A robot has three identical rack drives, each with a one-stage planetary reducer. This piece collects the torque of three planets and carries the pinion. We need 360 a year.

Heights are from the housing's mounting face, up toward the motor:
- two 6005 bearings (25 × 47 × 12), lower faces at −29 and +10;
- pinion, bore 24, from −68.5 to −38.5, shrunk on and backed by a key 8 × 7 × 20, an end washer and an M6 screw;
- a spacer between pinion and lower bearing;
- three 10 mm planet pins on a 22.5 radius; the planets turn above +42;
- a housing room of 70 diameter above +27.

Peak torque is 68 N m. The rack, centred at −60, pushes with 2.67 kN tangentially, 1.03 kN radially and 0.95 kN axially at 25.5 radius.

Making shaft and planet carrier in one piece removes a joint that would have to pass 68 N m. I turn it from quenched and tempered 42CrMo4 bar, supported by the tailstock, then mill the pin holes and the keyway.

The diameters step up toward the motor: 24.04 for the pinion, 25.01 for the bearings, a 31 shoulder, then the 66 carrier. Each part therefore slides over the smaller seats before it. The 0.04 over the pinion's bore gives the shrink fit.

The carrier is 13 thick and clears its room by 2 all round and below. Its pin holes are 0.02 under size, so the pins press in.

The highest bending is at the lower bearing. The three tooth forces together give about 117 N m there, and 117,000/1,530 mm³ = 76 MPa, low for this steel. The end thread is M6, 14 deep, for the washer's screw.

The model, in build123d:

```python
"""Output shaft. Planet carrier and shaft in one."""

from math import radians, tan
from build123d import *

X = Vector(1, 0, 0)
Z = Vector(0, 0, 1)
BASE = (Align.CENTER, Align.CENTER, Align.MIN)
PITCH = {3: 0.5, 4: 0.7, 5: 0.8, 6: 1, 8: 1.25, 10: 1.5, 12: 1.75}
DRILL_POINT = tan(radians(31))  # height of a 118 degree point over its radius
PRESS = 0.02
SHRINK = 0.04
GEAR_MODULE = 1
SUN_TEETH = 18
PLANET_TEETH = 27
PLANETS = 3
ORBIT = GEAR_MODULE * (SUN_TEETH + PLANET_TEETH) / 2
BEARING_6005 = (25, 47, 12, 32)
BEARING_Z = (-29, 10)
CLIP_Z = BEARING_Z[1] + BEARING_6005[2]
CARRIER_D, CARRIER_Z = 66, (29, 42)
PIN_D = 10
SEAT_D, SHAFT_END, SHAFT_THREAD = 24, -62, 14  # the pinion is shrunk on; the key only backs that up
KEY_W = 8
KEY_L = 20
KEY_DEPTH = 4
KEY_Z = -50


def planet_places(z):
    return [Rot(0, 0, k * 360 / PLANETS) * Pos(ORBIT, 0, z) for k in range(PLANETS)]


def boss(points, way, d, length, mode=Mode.ADD):
    with Locations(*[Plane(Vector(point), z_dir=way) for point in points]):
        Cylinder(d / 2, length, align=BASE, mode=mode)


def bore(points, way, d, depth):
    boss(points, way, d, depth, Mode.SUBTRACT)


def cone_cut(points, way, d, height, tip=0):
    with Locations(*[Plane(Vector(point), z_dir=way) for point in points]):
        Cone(d / 2, tip / 2, height, align=BASE, mode=Mode.SUBTRACT)


def drilled(points, way, d, depth):
    """Blind holes that end in the drill's point."""
    bore(points, way, d, depth)
    cone_cut([Vector(point) + way * depth for point in points], way, d, d / 2 * DRILL_POINT)


def tapped(points, way, size, depth):
    """Blind threads; the tap drill goes two pitches further."""
    drilled(points, way, round(size - PITCH[size], 1), depth + 2 * PITCH[size])
    bore(points, way, size, depth)


def lead_in(points, way, d, size=0.5):
    cone_cut(points, way, d + 2 * size, size + 0.2, d - 0.4)


def outline(points, radius=0, mode=Mode.ADD):
    area = sum(a[0] * b[1] - a[1] * b[0] for a, b in zip(points, points[1:] + points[:1]))
    with BuildSketch() as shape:
        Polygon(*(points if area > 0 else points[::-1]), align=None)
        if radius:
            fillet(shape.vertices(), radius)
    add(shape.sketch, mode=mode)


def turned(profile):
    """A body of revolution about z, from (diameter, z) corners."""
    with BuildSketch(Plane.XZ) as section:
        outline([(d / 2, z) for d, z in profile])
    revolve(section.sketch, Axis.Z)


JOURNAL_D, SHOULDER_D = BEARING_6005[0] + 0.01, 31
OUTPUT_SHAFT = [(0, SHAFT_END), (SEAT_D + SHRINK - 1, SHAFT_END), (SEAT_D + SHRINK, SHAFT_END + 0.5), (SEAT_D + SHRINK, BEARING_Z[0] + 0.5), (JOURNAL_D, BEARING_Z[0] + 1),
                (JOURNAL_D, CLIP_Z), (SHOULDER_D, CLIP_Z), (SHOULDER_D, CARRIER_Z[0]), (CARRIER_D - 1, CARRIER_Z[0]), (CARRIER_D, CARRIER_Z[0] + 0.5), (CARRIER_D, CARRIER_Z[1]), (0, CARRIER_Z[1])]

pins = [place.position for place in planet_places(CARRIER_Z[1])]
with BuildPart() as shaft:
    turned(OUTPUT_SHAFT)
    bore(pins, -Z, PIN_D - PRESS, CARRIER_Z[1] - CARRIER_Z[0])
    lead_in(pins, -Z, PIN_D - PRESS, 0.3)
    tapped([(0, 0, SHAFT_END)], Z, 6, SHAFT_THREAD)
    with BuildSketch(Plane((SEAT_D / 2 - KEY_DEPTH, 0, KEY_Z), Z, X)):
        SlotOverall(KEY_L, KEY_W)
    extrude(amount=KEY_W, mode=Mode.SUBTRACT)

result = shaft.part
```
